Please design the hinge pin for a swinging cylinder bracket. It stands upright through a square steel rail, 60 mm outside with 4 mm walls, and through a hinge piece inside the rail that has two 20 mm bronze bushes.

Datum is the pin's axis at the rail's underside. The underside is flat for 25 mm to each side, and the rail's open end is 24 mm from the axis. It has an M4 thread 19 mm to one side of the axis, for a screw to hold the pin. Glass may lie 40 mm below. The pin goes in from underneath.

The cylinder pulls well above the hinge, so the upper rail wall can press on the pin with up to 8.8 kN, about 11.5 mm from the middle of the nearest bush. The swing must take place in the bushes, because the thin walls would soon wear. One per machine, 300 a year.

Bending sets the material. 8.8 kN at 11.5 mm is 101 N m, and a 20 mm pin has 0.785 cm³, so the stress is 129 MPa. 42CrMo4 carries that comfortably.

The pin is turned from bar in one piece with its head. The shank is 19.95 mm, a running fit in the bushes. It ends 2 mm above the rail, so its 1 mm chamfer lies outside the upper wall and the whole wall bears on full diameter.

The head is 49 mm across, which just stays on the rail's flat to each side. At the rail's open end its rim stands out by 0.5 mm, but the 0.5 mm chamfer leaves a seat 48 mm across, which just stays on. The head is only 4 mm thick, far from the glass. A 4.5 mm hole in it, 19 mm off the axis, takes the M4 screw. That one screw keeps the pin from dropping out and from turning, so the movement stays in the bronze and not in the 4 mm walls.

CAD program (CadQuery, mm):

```python
"""Pivot pin."""

import cadquery as cq

PLAY = 0.05
CLEAR = {4: 4.5, 5: 5.5, 6: 6.6, 8: 9, 10: 11, 12: 13.5}
TUBE = 60
PIVOT_D = 20
KEEPER_R = 19

PIVOT_HEAD_D, PIVOT_HEAD_H = 49, 4

head = (
    cq.Workplane("XY")
    .circle(PIVOT_HEAD_D / 2)
    .extrude(-PIVOT_HEAD_H)
    .edges("%CIRCLE")
    .chamfer(0.5)
)

pin = (
    head.union(cq.Workplane("XY", origin=(0, 0, -2)).circle((PIVOT_D - PLAY) / 2).extrude(TUBE + 4))
    .faces(">Z")
    .edges()
    .chamfer(1)
)

result = (
    pin.copyWorkplane(cq.Workplane("XY"))
    .pushPoints([(-KEEPER_R, 0)])
    .hole(CLEAR[4])
)
```
